People lean on the roof of a serving robot's arch. Two of these members lie lengthwise between its outer skin and its inner liner, and stiffen both.

Datum: x from the arch's middle, y from mid-length, z 0 on the liner's upper face.
- Outer skin: flat underside at z 28.6, for x up to ±88. It is joined first, while the roof is still open below.
- Liner: added last, from below, and welded through 6 mm holes at x ±82, y 0, ±70 and ±140.
- Curved corner plates, 3 thick, continue the member at both ends. They lie at x ±58 and stop at y ±166.1.
- Load: 300 N down at mid-length, at worst all on one of the two, over 380 between the corners.
- Dry. 2,000 a year, left and right.

The member must touch both sheets and stay open to the welder from below. A Z does that: its upper flange points inward and its lower one outward, so the lower never covers the upper. A channel's would.

It is folded from 1.9 mm DC01, 28.6 mm high and 332 mm long, which leaves 0.1 mm to each corner plate. The web stands at x 58 in line with those plates. The upper flange reaches 18 mm inward from the web's middle. The lower one reaches 44 mm outward, so the liner's holes at x 82 fall near its middle.

At worst one member bears 300 N × 380 mm / 4 = 28.5 N m. With 20,500 mm⁴ and 18.3 mm to the far edge, the stress is 25 MPa.

Turned end for end, the same part serves the other side.

The part in CadQuery (millimetres):

```python
"""Roof rib of the +x side, drawn along z: the origin is the middle of its web at mid-length, and +y points down to the liner."""

import cadquery as cq
from cadquery.selectors import NearestToPointSelector

SKIN = 1.21
FRAME = 1.9
ARCH_Y = 190
LINER_R = 43.5
FACE_R = 74.5
WEB_IN = 18
WEB_OUT = 44
RIB_REACH = 24


def z_section():
    """The rib's section, from the middle of its web: +y is the liner's side, and its flange there points to +x."""
    half = (FACE_R - LINER_R) / 2 - SKIN
    web = FRAME / 2
    points = [
        (-WEB_IN, -half),
        (web, -half),
        (web, half - FRAME),
        (WEB_OUT, half - FRAME),
        (WEB_OUT, half),
        (-web, half),
        (-web, FRAME - half),
        (-WEB_IN, FRAME - half),
    ]
    inner = NearestToPointSelector((web, half - FRAME, 0)) + NearestToPointSelector((-web, FRAME - half, 0))
    outer = NearestToPointSelector((web, -half, 0)) + NearestToPointSelector((-web, half, 0))
    return (
        cq.Sketch()
        .polygon(points + points[:1])
        .vertices(inner)
        .fillet(FRAME)
        .reset()
        .vertices(outer)
        .fillet(2 * FRAME)
        .reset()
    )


rib = cq.Workplane("XY").placeSketch(z_section()).extrude(ARCH_Y - RIB_REACH, both=True)

result = rib
```
